The rotor of our stepper motor is built from four toothed cups, each 10.5 mm thick and made of sheets. They stand in two pairs, each with a ring magnet 27 mm across between its cups. Please design the sheet; we build 1,000 rotors a year.

It goes on a shaft core of 9.97 mm with a flat 4.285 mm from the axis. The stator's bore is 30 mm, and the air gap is to be 0.1 mm. The motor must make 200 full steps a turn with two phases, which means 50 teeth. The two cups of a pair have to stand half a tooth apart, and the assembler should not have to measure that or sort two kinds of sheet.

One sheet can serve all four cups if its teeth are set off from the flat by a quarter of a pitch. Turned over, the offset changes sides, and the two cups differ by half a pitch, 3.6 degrees, with no gauge. The D-shaped hole, 10 mm with its flat at 4.3, sets the angle on the shaft, but not closely enough alone: with 0.03 mm of play at the flat, a sheet can turn 0.7 degrees either way, and two cups could miss their 3.6 degrees by 1.4. So before the bond sets, the assembler turns all sheets the same way until they stop against the flat. The play then shifts every cup alike, and the half pitch between them stays.

I use 0.5 mm M400-50A, 21 sheets to a cup. That makes 84,000 a year, and a compound die cuts hole and outline in one stroke, so that they stay true to each other.

The finished diameter is 30 - 2 × 0.1 = 29.8 mm. Stacked sheets will not hold that, so the die leaves stock on the tips, and they are ground on the bonded rotor. The teeth are 0.72 mm wide and 1 mm deep. Their roots lie at 13.9 mm radius, just outside the magnet's 13.5, so the magnet never bridges the gaps between teeth.

CAD program (CadQuery, mm):

```python
"""Rotor lamination."""

import math
import cadquery as cq

SHEET_T = 0.5
STATOR_BORE = 30
AIR_GAP = 0.1
ROTOR_TEETH = 50
CORE_D = 10
CORE_FLAT = 4.3
ROTOR_D, ROTOR_TOOTH = STATOR_BORE - 2 * AIR_GAP, (0.72, 1)       # tooth: wide, deep


def polar(r, degrees):
    return r * math.cos(math.radians(degrees)), r * math.sin(math.radians(degrees))


def rotor_outline(stock=0):
    """Corners of the 50 teeth, whose tips are ground on the shaft.
    The first lies a quarter of a pitch off the flat, so a cup turned over is offset by half a pitch."""
    half, points = ROTOR_TOOTH[0] / 2, []
    for k in range(ROTOR_TEETH):
        for r, side in ((ROTOR_D / 2 - ROTOR_TOOTH[1], -1), (ROTOR_D / 2 + stock, -1), (ROTOR_D / 2 + stock, 1), (ROTOR_D / 2 - ROTOR_TOOTH[1], 1)):
            points.append(polar(r, 90 + (k + 0.25) * 360 / ROTOR_TEETH + side * math.degrees(math.asin(half / r))))
    return points


def rotor_hole():
    half_flat = math.sqrt((CORE_D / 2) ** 2 - CORE_FLAT ** 2)
    return (
        cq.Workplane("XY")
        .moveTo(-half_flat, CORE_FLAT)
        .threePointArc((0, -CORE_D / 2), (half_flat, CORE_FLAT))
        .close()
        .extrude(SHEET_T)
    )


sheet = cq.Workplane("XY").polyline(rotor_outline()).close().extrude(SHEET_T).cut(rotor_hole())

result = sheet
```
